This strut, 400 a year, holds up one side of a quadcopter and leans 22° from upright between a skid and the body. Along its axis from the skid's centre line, which runs 22.5 mm above the floor, the lower fitting has a 22 mm bore with its shoulder at 13 mm and its mouth at 40 mm; the upper fitting has a 22 mm bore 58 mm deep, whose shoulder is 10 mm short of the body's underside, and each has an M3 cross screw 12 mm from its shoulder, the lower one square to the skid and the upper one parallel to it. The underside must clear the floor by 300 mm, the body adds 58 mm above it within a total of 450 mm, and a landing puts 294 N upward on the skid.

Height sets the length. At 320 mm the underside stands 22.5 + 343 x cos 22° = 340 mm above the floor, and the craft about 399 mm high, inside both limits.

The worst section is at the upper fitting's mouth, 275 mm from the skid. There 294 N x 103 mm = 30 N m bends the tube. With 21.9 mm outside and 20 mm inside it sees 97 MPa, which rolled carbon with 0 and 90° plies should bear; a loaded sample has to prove it. It weighs about 31 g.

The outside is 0.1 mm under the bores. That lets the tube slide in above, and leaves a 0.05 mm line for epoxy below. The two 3.2 mm cross holes are drilled in a jig at 90° to each other, because they set the skid's direction. Sawn ends are chamfered 0.3 mm.

CAD program (build123d, mm):

```python
"""Leg strut, along Z from its lower end, which sits 13 mm up the axis from the skid's centre line; the skid runs along X.

The lower fitting is the tee, the upper one the socket.
"""

from build123d import *

M3_CLOSE = 3.2                       # ISO 273 fine, where a screw pins a tube
LEG_TUBE_BORE = 20
TUBE_CHAMFER = 0.3
LEG_BORE = 22                        # H7, in socket and tee
LEG_D = LEG_BORE - 0.1               # slides into the socket, and leaves a bond line in the tee
STRUT_L = 320
TEE_SHOULDER = 13
TEE_SCREW_ZS = (0, 25)
STRUT_HOLE_IN = TEE_SCREW_ZS[1] - TEE_SHOULDER   # from either end
STRUT_HOLES = [(STRUT_HOLE_IN, 0), (STRUT_L - STRUT_HOLE_IN, 90)]
outside = LEG_D
bore = LEG_TUBE_BORE
length = STRUT_L
edge = TUBE_CHAMFER
holes = STRUT_HOLES
hole_d = M3_CLOSE
bore_edge = 0

with BuildPart() as piece:
    with BuildSketch():
        Circle(outside / 2)
        Circle(bore / 2, mode=Mode.SUBTRACT)
    extrude(amount=length)
    if edge:
        chamfer(piece.edges().filter_by(GeomType.CIRCLE).group_by(SortBy.RADIUS)[-1], edge)
    if bore_edge:
        chamfer(piece.edges().filter_by(GeomType.CIRCLE).group_by(SortBy.RADIUS)[0], bore_edge)
    for z, angle in holes:
        with Locations(Pos(0, 0, z) * Rot(0, 0, angle) * Rot(90, 0, 0)):
            Hole(hole_d / 2)

result = piece.part
```
